Our drawing robot holds a fibre-tip pen, Ø10, at the end of an aluminium bracket. Design the piece between bracket and pen.

The origin is at the bracket's bend, in the middle of its thickness; x runs along its level leg and z up the pen. The leg is 24 mm wide and 10 mm thick, and ends at x = 40. It has two M3 threads, at x = 22 and x = 34, open at the top. The pen's axis is at x = 67.

The pen presses on paper with up to 5 N, along or across its axis. Staff change pens daily with a hex key, and mustn't crush or scratch the barrel. Nothing may hang below the leg's underside. 600 a year.

The grip has to close gently and often, so I use acetal: it flexes without cracking and is kind to a plastic barrel. The block is simple enough to mill in two set-ups, and at 600 a year it needs no mould.

A lap 24 mm long and 7 mm thick lies on the leg and takes the two M3 screws. Beyond the leg the block is 16 mm high. Its step stands 0.2 mm off the leg's end, and its underside is 1 mm above the leg's.

The pen's hole is Ø10.3, so a pen slides in freely. A slit 3 mm wide runs 36 mm in from the end, which leaves two cheeks that can bend. One M3 screw on each side of the pen draws them together onto the barrel. The screws enter countersunk in one cheek and thread into the other.

With nothing in the slit, the cheeks would crush the pen. An M3 screw turned to only 0.5 N m pulls with 0.5 / (0.2 x 0.003) = 830 N, far more than a thin plastic barrel stands. So each of the two cheek screws passes through a metal spacer in the slit, Ø6 and 2.5 mm long, with a 3.2 mm hole. The spacers stop the cheeks on both sides of the pen: slit and hole can close by no more than 3 - 2.5 = 0.5 mm, which is 0.3 mm of play and 0.2 mm of squeeze. Both lie clear of the barrel, the nearer one by 9 - 3 - 5 = 1 mm. One turn of each screw frees the pen, so the spacers stay on their screws.

A slit 1 mm wide without spacers wouldn't do: the screw behind the pen would go on bending the cheeks after their ends had met, and could close the hole by up to 1 mm, 0.7 mm of it squeeze. A slit of 0.5 mm would stop them in time, but is too fine to mill 16 mm deep.

CAD program (CadQuery, mm):

```python
"""Pen clamp."""

import cadquery as cq

CLEAR_D = {2: 2.4, 3: 3.4, 4: 4.5, 5: 5.5, 6: 6.6, 8: 9}
FLAT_HEAD = 2.24  # ISO 10642 head, in thread diameters


class BRACKET:
    width = 24
    thick = 10
    leg = 40
    lap = 24


class CLAMP:
    pen = 67
    end = 81
    height = 16
    slit = 3
    slit_length = 36
    bore = 10.3
    screws = (-11, 9)


def lap_screws():
    return [(BRACKET.leg - BRACKET.lap * share, 0) for share in (0.25, 0.75)]


CLAMP_LOW = 1 - BRACKET.thick / 2
CLAMP_TOP = CLAMP_LOW + CLAMP.height


def cheek_screws():
    """Each passes through a metal spacer in the slit, 6 across and 2.5 long, which stops the cheeks before they crush the pen."""
    return [(CLAMP.pen + x, (CLAMP_LOW + CLAMP_TOP) / 2) for x in CLAMP.screws]


def clamp_outline():
    start, seat, step = BRACKET.leg - BRACKET.lap, BRACKET.thick / 2, BRACKET.leg + 0.2
    return [(start, seat), (step, seat), (step, CLAMP_LOW), (CLAMP.end, CLAMP_LOW), (CLAMP.end, CLAMP_TOP), (start, CLAMP_TOP)]


def make_pen_clamp():
    thread, sink = 3, 0.1
    half = BRACKET.width / 2
    clamp = cq.Workplane("XZ").polyline(clamp_outline()).close().extrude(half, both=True)

    # slit and pen bore
    low = cq.Workplane("XY", origin=(0, 0, CLAMP_LOW))
    clamp = clamp.cut(low.center(CLAMP.end, 0).slot2D(2 * CLAMP.slit_length, CLAMP.slit).extrude(CLAMP.height))
    clamp = clamp.cut(low.center(CLAMP.pen, 0).circle(CLAMP.bore / 2).extrude(CLAMP.height))

    # lap
    clamp = (
        clamp.copyWorkplane(cq.Workplane("XY", origin=(0, 0, CLAMP_TOP)))
        .pushPoints(lap_screws())
        .hole(CLEAR_D[thread])
    )

    # near cheek: countersunk, ending in the slit
    clamp = (
        clamp.copyWorkplane(cq.Workplane("XZ", origin=(0, -half, 0)))
        .pushPoints(cheek_screws())
        .cskHole(thread + 0.2, FLAT_HEAD * thread + 2 * sink, 90, depth=half)
    )

    # far cheek: tapped, ending in the slit
    return (
        clamp.copyWorkplane(cq.Workplane("ZX", origin=(0, half, 0)))
        .pushPoints([(z, x) for x, z in cheek_screws()])
        .hole(thread, depth=half)
    )


result = make_pen_clamp()
```
